- The loose half of a gear that takes up tooth play in a robot's wrist. A spring turns it against the fixed half with about 2 N m.
- Datum: the fixed half's upper face and its axis.
- Fixed half: module 0.8, 82 teeth, 20°, with a 45 mm neck standing up from it. A retaining ring sits on the neck from 4.25 mm up.
- Pinion: 18 teeth, 40 mm from the axis, up to 4 mm high.
- The C-shaped spring lies on the datum face round the neck, 1.75 mm thick and 59.8 mm across. Its eyes take 2 mm pins at (-8, -26), in the fixed half, and at (8, -26), in this part.
- While the gears are put into mesh, an M3 screw comes up through the fixed half at (0, -26) and must lock this part with the teeth in line.
- Grease; turns of up to 205° either way. 200 a year.

It has to mesh with the same pinion as the fixed half, so it has the same 82 teeth of module 0.8, tooth for tooth. Between the datum face and the retaining ring there are 4.25 mm; the gear is 4.2 mm thick and turns freely there. Its bore is 45.02 mm on the 45 mm neck.

The spring needs room in that same height. A recess, 60.6 mm across and 1.9 mm deep, takes it with 0.15 mm to spare. That leaves a web of 2.3 mm and a rim of 1.5 mm under the tooth roots, enough because this half carries only the spring's torque: 2 / 0.0328 = 61 N at the teeth.

The pin pulls with 2 / 0.026 = 77 N, about 2.2 mm below the middle of the web, and so it also tips in its hole. The pressure at the hole's edge is 77 / (2 × 2.3) + 6 × 77 × 2.2 / (2 × 2.3²) = 113 MPa, which the steel bears easily. A 3.1 mm hole takes the lock screw when the teeth are in line. Blank and holes are turned and drilled. The teeth are hobbed with a pin of the fixture in the lock hole, so that a tooth gap lies in line with it, as it must on the fixed half; otherwise the halves could be half a pitch, 1.26 mm, out of line. 16MnCr5 is then case-hardened, and the bore and both faces are ground, since so thin a ring can warp by more than its 0.05 mm of end play.

CAD program (CadQuery, mm):

```python
"""J6 split gear. The datum face, on which it lies, is at z = -74."""

import math
import cadquery as cq

LEAD_IN = 0.5
BOND = 0.02

CABLE_SEAL = (45, 55, 5)
J6_MODULE = 0.8
J6_GEAR_TEETH = 82
J6_BACKLASH = 0.04
SPLIT_GEAR_Z, SPRING_ROOM, SPRING_PIN, SPRING_EYES = (-74, -69.8), (60.6, 1.9), (2, 4, 0.4), [(-8, -26), (8, -26)]
LOCK_AT = [(0, -26)]
LOCK_HOLE = 3.1


def involute(module, teeth, backlash, steps=(0, 0.5, 1)):
    """Radius and half the tooth's angle at steps from the foot of the flank to the tip."""
    pitch = module * teeth / 2
    base, root = pitch * math.cos(math.radians(20)), pitch - 1.25 * module

    def roll(r):
        a = math.acos(base / r)
        return math.tan(a) - a

    radii = [root + step * (pitch + module - root) for step in steps]
    return [(r, (math.pi * module / 2 - backlash) / (2 * pitch) + roll(pitch) - roll(r)) for r in radii]


def polar(radius, angle):
    return radius * math.cos(angle), radius * math.sin(angle)


def gear(module, teeth, start, end, backlash):
    flank = involute(module, teeth, backlash)
    (root, foot), (outer, _) = flank[0], flank[-1]
    step = 2 * math.pi / teeth
    outline = cq.Workplane("XY", origin=(0, 0, start)).moveTo(*polar(root, -foot))
    for middle in (k * step for k in range(teeth)):
        rise, fall = [polar(r, middle - a) for r, a in flank], [polar(r, middle + a) for r, a in flank[::-1]]
        outline = (
            outline.threePointArc(rise[1], rise[2])
            .threePointArc(polar(outer, middle), fall[0])
            .threePointArc(fall[1], fall[2])
            .threePointArc(polar(root, middle + step / 2), polar(root, middle + step - foot))
        )
    return outline.close().extrude(end - start)


def tip(module, teeth):
    return module * (teeth + 2) / 2


SPRING_Z = SPLIT_GEAR_Z[0] + SPRING_ROOM[1]
SPLIT_GEAR_BORE = CABLE_SEAL[0] + BOND

bottom, top = SPLIT_GEAR_Z
bore, rim = SPLIT_GEAR_BORE / 2, tip(J6_MODULE, J6_GEAR_TEETH)
bevel = 0.6 * LEAD_IN
spare = 0.5  # the blank and its bevels run on past the tips of the teeth

blank = (
    cq.Workplane("XZ")
    .polyline([
        (bore + bevel, SPRING_Z),
        (SPRING_ROOM[0] / 2, SPRING_Z),
        (SPRING_ROOM[0] / 2, bottom),
        (rim - bevel, bottom),
        (rim + spare, bottom + bevel + spare),
        (rim + spare, top - bevel - spare),
        (rim - bevel, top),
        (bore + bevel, top),
        (bore, top - bevel),
        (bore, SPRING_Z + bevel),
    ])
    .close()
    .revolve(360, (0, 0, 0), (0, 1, 0))
)

piece = blank.intersect(gear(J6_MODULE, J6_GEAR_TEETH, bottom, top, J6_BACKLASH))

# pin of the spring
piece = piece.faces(">Z").workplane(origin=(0, 0, 0)).pushPoints(SPRING_EYES[1:]).hole(SPRING_PIN[0])

# hole for the lock screw
piece = piece.faces(">Z").workplane(origin=(0, 0, 0)).pushPoints(LOCK_AT).hole(LOCK_HOLE)

result = piece
```
